- Drives a generator's rotor from the engine's flywheel. The rotor has a bearing only at its far end, so this joint also centres its front end and must bend as the two shafts tilt slightly.
- Four of these lie in a pack and share 2,220 N m, with peaks of 2,440 N m, at 1,500 rpm.
- Datum: the shaft axis.
- Flywheel (SAE 14): recess 466.7 mm, eight M12 threads on a 438.15 mm circle, flat seat outside radius 190.
- Rotor hub: spigot 129.9 mm, flange 220 mm across, eight M16 threads on a 175 mm circle. A plate of the same 220 mm clamps the pack to it.
- Both bolt circles start half a pitch from the same centre line.
- Air around it is warm and may carry oil.
- 800 pieces a year.

Torque wants metal; tilt wants thinness. Each disc is 1.2 mm spring steel, laser cut from hardened strip, so it needs no heat treatment that would warp it.

Bending stiffness goes with thickness cubed. Four loose discs of 1.2 mm are 16 times softer in bending than a single 4.8 mm plate, yet have the same section against torque. At the clamp's edge, radius 110, a quarter of the peak gives 610,000 / (6.28 x 110² x 1.2) = 6.7 N/mm² of shear. The ring between radius 110 and 190 is left whole, because that is where the disc flexes.

The outside is 466.6 mm, 0.1 mm under the recess, and the bore is 130 mm on the 129.9 mm spigot: these two fits centre the rotor. The bolt holes, 13.5 and 16.5 mm, only clear their bolts. Phosphate and oil keep rust off without adding a thick coat to the fits.

The part in CadQuery (millimetres):

```python
"""Coupling disc. SAE disc 14."""

import cadquery as cq

CLEAR = {3: 3.4, 4: 4.5, 5: 5.5, 6: 6.6, 8: 9, 10: 11, 12: 13.5, 16: 17.5, 20: 22}
DISC_RECESS = 466.7
DISC_CIRCLE = 438.15
DISC_BOLTS = 8
DISC_T = 1.2
HUB_CIRCLE = 175
HUB_PILOT = 130
HUB_BOLTS = 8


def circle_of(body, diameter, count):
    """Places on a bolt circle, astride the centre line."""
    return body.polarArray(diameter / 2, 180 / count, 360, count)


disc = cq.Workplane("YZ").circle((DISC_RECESS - 0.1) / 2).circle(HUB_PILOT / 2).extrude(DISC_T)
disc_holes = circle_of(cq.Workplane("YZ"), DISC_CIRCLE, DISC_BOLTS).circle(CLEAR[12] / 2).extrude(DISC_T)
hub_holes = circle_of(cq.Workplane("YZ"), HUB_CIRCLE, HUB_BOLTS).circle(16.5 / 2).extrude(DISC_T)

result = disc.cut(disc_holes).cut(hub_holes)
```
